Two gearmotors set the valves of a prosthetic ankle, and this bracket holds them above the valve spindles. Datum: the shin axis, on top of the valve plate; x to the heel.
- Motor and spindle axes: x 20, y ±7.
- Motors: 10 mm diameter, pilot nose 4.46 × 1, two M1.6 face holes 7.5 apart. Shafts reach 4.6 below the mounting face and must end at height 3.7.
- Couplings: 6 diameter, from height 0.1 to 5.1.
- Two M2.5 × 16 screws at x 12, y ±7 go through bracket and 1.5 mm plate into the body.
- Each spindle pushes the plate up with 390 N at most.
- Room: a boss of 9 radius on the shin axis; walls at x 26 and y ±12.6, which meet in corners of 6 radius.
- Six 0.6 mm wires pass from front to back between the couplings, three of them straight from the boss at height 3.
- Dry space; 1,500 a year.

The shafts' position sets the height: 3.7 + 4.6 = 8.3 mm. The bracket is milled from 6061-T6, motor face and outline first, then the underside.

Each motor's nose sits in a 4.5 mm hole, so motor and spindle line up closely enough for the coupling. Beneath is a 7 mm room, 7.3 mm high, in which the coupling turns. It leaves 1 mm of metal under the motor, the length of the nose. Smaller pockets beside it take the heads of the face screws. The screw pairs are turned by 50°.

A slot 4 mm wide and 6.8 mm deep carries the wires and leaves a 1.5 mm floor that ties both halves together.

The fixing screws stand ahead of the motors, close to the front edge. The spindles' thrust therefore levers on them over that edge, at x 9.6: 390 N × 10.4 / 2.4 = 1.7 kN at most on each. They are of class 12.9.

The part in build123d (millimetres):

```python
"""Motor bracket."""

import math
from build123d import *

VALVE_X = 20
VALVE_Y = 7
BRACKET_H = 8.3
BRACKET_FRONT_X = 9.6
BRACKET_R = 5.3
BRACKET_SCREW_X = 12
BRACKET_HOLE_D = 2.7
WIRE_SLOT_W, WIRE_SLOT_DEPTH, COUPLING_ROOM_D, COUPLING_ROOM_H = 4, 6.8, 7, 7.3
NOSE_D = 4.5
FACE_SCREW_R = 3.75
FACE_HOLE_D = 1.8
FACE_HEAD_ROOM = 3.3
MOTOR_TURN = 50  # two face screws clock each motor, so that its lead leaves into the gap between them


def sin(degrees):
    return math.sin(math.radians(degrees))


def cos(degrees):
    return math.cos(math.radians(degrees))


def tan(degrees):
    return math.tan(math.radians(degrees))


def outline(corners):
    """A flat face through corners (x, y) or (x, y, radius)."""
    points, turns = [Vector(c[0], c[1]) for c in corners], []
    for k, (p, c) in enumerate(zip(points, corners)):
        r = c[2] if len(c) > 2 else 0
        a, b = ((q - p).normalized() for q in (points[k - 1], points[(k + 1) % len(points)]))
        half = a.get_angle(b) / 2
        turns.append((p + a * (r / tan(half)), p + (a + b).normalized() * (r / sin(half) - r), p + b * (r / tan(half))) if r else (p,))
    edges = []
    for turn, following in zip(turns, turns[1:] + turns[:1]):
        if len(turn) > 1:
            edges.append(Edge.make_three_point_arc(*turn))
        edges.append(Edge.make_line(turn[-1], following[0]))
    face = Face(Wire(edges))
    return face if face.normal_at().Z > 0 else -face


def across_y(half):
    """Corners, and their mirror images on the other side of the x axis."""
    return half + [(c[0], -c[1], *c[2:]) for c in half[::-1]]


BASE = (Align.CENTER, Align.CENTER, Align.MIN)
SIDES = (1, -1)
VALVES = [(VALVE_X, side * VALVE_Y) for side in SIDES]  # dorsiflexion, plantarflexion


def bracket_plan():
    return outline(across_y([(VALVE_X + BRACKET_R, VALVE_Y + BRACKET_R, BRACKET_R), (BRACKET_FRONT_X, VALVE_Y + BRACKET_R, 2.5)]))


BRACKET_SCREWS = [(BRACKET_SCREW_X, y) for _, y in VALVES]
FACE_SCREWS = [(x + way * FACE_SCREW_R * cos(MOTOR_TURN), y - side * way * FACE_SCREW_R * sin(MOTOR_TURN)) for (x, y), side in zip(VALVES, SIDES) for way in SIDES]

with BuildPart() as bracket:
    extrude(bracket_plan(), BRACKET_H)
    with Locations(*VALVES):
        Hole(NOSE_D / 2)
        Cylinder(COUPLING_ROOM_D / 2, COUPLING_ROOM_H, align=BASE, mode=Mode.SUBTRACT)
    with Locations(*FACE_SCREWS):
        Hole(FACE_HOLE_D / 2)
        Cylinder(FACE_HEAD_ROOM / 2, COUPLING_ROOM_H, align=BASE, mode=Mode.SUBTRACT)
    with Locations(*BRACKET_SCREWS):
        Hole(BRACKET_HOLE_D / 2)
    with Locations((VALVE_X, 0, BRACKET_H - WIRE_SLOT_DEPTH)):
        Box(2 * VALVE_X, WIRE_SLOT_W, BRACKET_H, align=BASE, mode=Mode.SUBTRACT)

result = bracket.part
```
